A sealed, battery-driven pod would float. Three identical pieces, stacked, are to weigh it down and hold its battery in place: 150,000 pieces a year, at least 80 g each.

From the pod's axis:
- Pod's inner wall: radius 56.
- Height for the stack: 6.5 mm, above the battery and its soft pad, which push up lightly.
- Fixing: two posts at x = ±45, y = 0, with a 3.5 mm screw in each, through the whole stack.
- A motor, 42.2 mm across, ends just above the stack. Its terminals and their leads, within radius 25, hang down into it.
- Leads and terminals from the pod's floor pass upward at both ends of the y axis, within x = ±22 and beyond y = ±40.
- Dry air inside the pod.

Weight in little height calls for steel, and in dry air a galvanised sheet is protection enough, even with bare cut edges.

Each plate is a 2 mm disc of 55 mm radius, 1 mm clear of the wall. A hole of 27 mm radius leaves room for the motor's terminals. Two notches, 48 mm wide and starting 38 mm from the axis, let the leads pass. That leaves 5,730 mm², so a plate weighs 57.3 cm² × 0.2 cm × 7.85 g/cm³ = 90 g, and the stack 270 g in 6 mm.

One 6 mm plate would weigh the same, but its 4 mm screw holes would need punches thinner than the plate. In 2 mm sheet they pierce cleanly, in the same stroke that blanks the outline. The plates are symmetrical and have no right way up, so they can't be stacked wrongly. Tumbling takes off the burrs near the leads.

The part in build123d (millimetres):

```python
"""Trim plate."""

from functools import cache
from math import hypot
from build123d import *

TRIM_T = 2
TRIM_R = 55
TRIM_HOLE_R = 27
TRIM_NOTCH = (24, 38)
TRIM_SCREWS = [(way * 45, 0) for way in (1, -1)]


def outline(points, r=0):
    """A polygon with its corners rounded."""
    with BuildSketch() as sketch:
        with BuildLine():
            Polyline(*points, close=True)
        make_face()
        if r:
            fillet(sketch.vertices(), r)
    return sketch.sketch


def oblong(x0, x1, y0, y1, r=0):
    return outline([(x0, y0), (x1, y0), (x1, y1), (x0, y1)], r)


BOTH_ENDS = (Rot(0, 0, 0), Rot(0, 0, 180))


def trim_outline():
    with BuildSketch() as sketch:
        Circle(TRIM_R)
        with Locations(*BOTH_ENDS):
            add(oblong(-TRIM_NOTCH[0], TRIM_NOTCH[0], TRIM_NOTCH[1], 2 * TRIM_R, 3), mode=Mode.SUBTRACT)
        fillet([v for v in sketch.vertices() if abs(abs(v.X) - TRIM_NOTCH[0]) < 0.01 and abs(hypot(v.X, v.Y) - TRIM_R) < 0.01], 2)
    return sketch.sketch


TRIM_HOLE = 4


@cache
def make_trim_plate():
    """Holds the battery down, and makes the sealed pod sink"""
    with BuildPart() as plate:
        with BuildSketch():
            add(trim_outline())
            Circle(TRIM_HOLE_R, mode=Mode.SUBTRACT)
            with Locations(*TRIM_SCREWS):
                Circle(TRIM_HOLE / 2, mode=Mode.SUBTRACT)
        extrude(amount=TRIM_T)
    return plate.part


result = make_trim_plate()
```
